- Gives a 185 g indoor robot its grip on a smooth arena floor. Four per robot, 80 a year.
- Rim: 14.8 mm across, 7.5 mm wide, with a rounded bead 0.4 mm high round its middle.
- Fitted, it must hold the axle 11 to 11.5 mm above the floor.
- Room: a 23 mm circle about the axle, with the front wheels steered to full lock. The outer side may lie up to 8 mm from the rim's inner face.
- Each tyre normally carries 0.45 N, and briefly 6.5 N when the robot is set down hard.
- It must stay on without glue while the wheel drives or is steered at rest, and be replaceable by hand.

Grip and stretch both point to natural rubber. The shape is a plain ring, 22 mm outside and 7.5 mm wide, pressed in a two-part mould that parts on the middle of the tread.

The bore is 14.2 mm, so the rim stretches it by 0.6 mm, or 4%. That holds it without glue, yet it still pulls off by hand. A groove in the bore fits over the rim's bead and stops the tyre from walking sideways. The rubber stretches enough to strip off the mould's core despite that undercut.

Stretching also makes the tyre grow. At constant volume the outside becomes √(22² + 14.8² − 14.2²) = 22.4 mm, which puts the axle at 11.2 mm and stays inside the room given.

The outer edges are rounded to 1.3 mm, so a steered tyre doesn't scrub on a sharp corner.

The part in CadQuery (millimetres):

```python
"""Tyre."""

import cadquery as cq

TYRE_D, TYRE_W, TYRE_SHOULDER = 22, 7.5, 1.3
TYRE_STRETCH, RIM_BEAD = 0.6, 0.4  # stretch on the diameter; a bead on the rim keeps the tyre from walking off
RIM_D = 14.8


def tyre_seat(diameter):
    bead = cq.Solid.makeTorus(diameter / 2, RIM_BEAD, cq.Vector(0, 0, TYRE_W / 2), cq.Vector(0, 0, 1))
    return cq.Workplane("XY").circle(diameter / 2).extrude(TYRE_W).union(cq.Workplane(obj=bead))


tyre = (
    cq.Workplane("XY")
    .circle(TYRE_D / 2)
    .extrude(TYRE_W)
    .edges("%CIRCLE")
    .fillet(TYRE_SHOULDER)
    .cut(tyre_seat(RIM_D - TYRE_STRETCH))
)

result = tyre
```
